- Removable cover over the leads in a small robot's upper arm.
- Datum: shoulder axis on the seam; y runs along the arm, z outward.
- Arm rim: 28.5 mm wide with round ends, whose centres lie at y = 0 and 93.
- Six 2 x 8 mm pan-head tapping screws (head Ø3.8) at x = ±10.7, y = 6.5, 46.5 and 86.5.
- Locating sockets in the arm, 1.2 mm deep: Ø4.8 at (10.7, 46.5), and a slot 4.8 x 5.6 mm, long way along y, at (10.7, 6.5).
- Two separately printed pieces may differ by 0.4 mm over the screw pattern.
- Two lead couplers stand 2 mm above the seam round x = -6.45, y = 58.6. They are 6 mm long and must not lift out.
- The shoulder motor is near its limit, so weight counts.
- Handling loads only. 200 a year.

Weight and fit decide this cover. It is a crowned PETG shell 6.4 mm high with a 1.3 mm wall, hollow except where something needs support. A flat 16.2 mm wide runs along the crown. The cover is printed lying on it, pilots up. Beside the flat the sides rise at only 22 to 33° from the bed, so they need support there, and so do the six screw seats, which face down.

Six tight holes can't be relied on to meet the arm's, with 0.4 mm between two prints. So only two pilots locate it, each Ø4.4 and 1 mm high. The one in the round socket fixes the position, and the one in the slot fixes only the angle. The screws pass through 2.6 mm holes and simply clamp.

Bosses under the crown carry the screw heads 2.4 mm above the seam. That sinks most of each head in the skin and leaves 5.6 mm of screw for the arm, or 4.4 mm of grip at the two pilots, below their sockets.

A pad hangs down over the couplers and stops 0.2 mm above them. It keeps them in their seat without pressing on them.

The part in CadQuery (millimetres):

```python
"""Arm cover."""

import cadquery as cq

UPPER_L = 93  # shoulder axis to elbow axis
SLIP = 0.2  # gap between the pad and the couplers
LEAD = 0.4  # lead-in chamfers
THIN = 1.3
ANCHOR_T = 2.4
COUPLER_W, COUPLER_L, COUPLER_WALL = 7, 6, 0.6  # takes a bus plug at each end
COVER_SCREW_HEAD_D, COVER_SCREW_HOLE = 3.8, 2.6  # pan head, self-tapping, in coarse holes (ISO 273)
HEAD_PLAY = 0.5  # counterbores over the head
PLUG_T = 2.6
BOSS_D = 28.5
ARM_T, COVER_T, COVER_FLAT, CROWN_R = 7.4, 6.4, 16.2, 9
BORDER_W, BORDER_H, COVER_RIM = 1.1, 0.7, 0.6  # the bevel round the flat, and the upright rim
COVER_SCREW_X, COVER_SCREW_PITCH, COVER_SEAT = 10.7, 40, 2.4
COVER_BOSS_D, COVER_PILOT_D, COVER_PILOT_H = 6.6, 4.4, 1
COUPLERS_X = -6.45
COUPLERS_Z = 58.6
ARM_FLOOR = ANCHOR_T

COVER_SEATS = [(x, UPPER_L / 2 + k * COVER_SCREW_PITCH) for x in (-COVER_SCREW_X, COVER_SCREW_X) for k in (-1, 0, 1)]
SLOT_PILOT, ROUND_PILOT = COVER_SEATS[3:5]  # the middle one locates the cover, and the one in a slot along the arm clocks it
COUPLER_BACK = PLUG_T / 2 + COUPLER_WALL


def crown(wall):
    """Half of the arm cover's section, a wall's thickness inside its skin."""
    rim, flat = (BOSS_D / 2 - wall, COVER_RIM), (COVER_FLAT / 2 - wall / 3, COVER_T - wall)
    border = (flat[0] + BORDER_W, flat[1] - BORDER_H)
    return (
        cq.Workplane("XZ")
        .moveTo(*border)
        .radiusArc(rim, CROWN_R - wall)
        .lineTo(rim[0], 0)
        .lineTo(0, 0)
        .lineTo(0, flat[1])
        .lineTo(*flat)
        .close()
    )


def dome(wall):
    """The whole crowned body, a wall's thickness inside the cover's skin."""
    return (
        crown(wall)
        .extrude(-UPPER_L / 2)
        .union(crown(wall).revolve(90, (0, 0, 0), (0, -1, 0)))
        .mirror("YZ", union=True)
        .mirror("XZ", (0, UPPER_L / 2, 0), union=True)
    )


# screw bosses under the crown, and the pad that keeps the couplers in
pad_z = ARM_FLOOR + COUPLER_W + SLIP - ARM_T
pad = cq.Workplane("XY", origin=(COUPLERS_X, COUPLERS_Z, pad_z)).box(
    4 * COUPLER_BACK, COUPLER_L, COVER_T - pad_z, centered=(True, True, False)
)
bosses = (
    cq.Workplane("XY")
    .pushPoints(COVER_SEATS)
    .circle(COVER_BOSS_D / 2)
    .extrude(COVER_T)
    .union(pad)
    .intersect(crown(LEAD).extrude(-UPPER_L).mirror("YZ", union=True))
)

# round pilots with a lead-in at their ends
pilots = (
    cq.Workplane("XY")
    .pushPoints([ROUND_PILOT, SLOT_PILOT])
    .circle(COVER_PILOT_D / 2)
    .extrude(-COVER_PILOT_H)
)
cover = dome(0).cut(dome(THIN)).union(bosses).union(pilots)
cover = cover.faces("<Z").edges().chamfer(LEAD)

# clearance for the pan-head screws, with counterbores
seats = cq.Workplane("XY", origin=(0, 0, COVER_SEAT)).pushPoints(COVER_SEATS)
holes = seats.circle(COVER_SCREW_HOLE / 2).extrude(-(COVER_SEAT + COVER_PILOT_H))
counterbores = (
    cq.Workplane("XY", origin=(0, 0, COVER_SEAT))
    .pushPoints(COVER_SEATS)
    .circle((COVER_SCREW_HEAD_D + HEAD_PLAY) / 2)
    .extrude(COVER_T)
)

result = cover.cut(holes).cut(counterbores)
```
